Needed: the grip of a tool cart's push handle, 20,000 a year. It runs across the cart between two flat steel brackets whose inner faces are 470 mm apart, and is welded to both all round. Each bracket is 2 mm thick, has no hole at the joint, and ends in a 13 mm radius round the bar's axis. The weld needs a land of about 3 mm on it.

The axis is 75 mm from the cart's end, and gloved fingers must pass behind the grip. The worst load is 250 N at mid-span, from someone leaning on it. The finished handle is coated in one piece and lives in a damp garage.

The brackets' 13 mm radius, less the 3 mm land, gives a bar 20 mm in diameter. That is a good grip and leaves 65 mm for the fingers.

A tube with a 1.2 mm wall is enough. Treated as simply supported, it sees 250 N x 470 mm / 4 = 29.4 Nm on 314 mm³ of section: 93 MPa against 235 for S235, with under 1 mm of sag.

The tube is sawn square to 470 mm, so it butts flat on both brackets and sets their spacing. They close both its ends, and the air heated by the last weld would blow through the bead. A 3 mm vent, drilled 20 mm from one end, lets it out; it is on the underside, out of the palm's way. Powder coating follows the welding.

The part in OpenSCAD (millimetres):

```openscad
// Handle bar.

$fn = 96;

DEPTH = 470;
BAR_D = 20;
BAR_WALL = 1.2;
BAR_L = DEPTH;
VENT_D = 3;  // lets the air out of the welded bar
VENT_IN = 20;

module bar() {
    translate([0, BAR_L / 2, 0])
        rotate([90, 0, 0])
            linear_extrude(height = BAR_L)
                difference() {
                    circle(d = BAR_D);
                    circle(r = BAR_D / 2 - BAR_WALL);
                }
}

module vent() {
    translate([0, BAR_L / 2 - VENT_IN, -BAR_D])
        cylinder(d = VENT_D, h = BAR_D);
}

difference() {
    bar();
    vent();
}
```
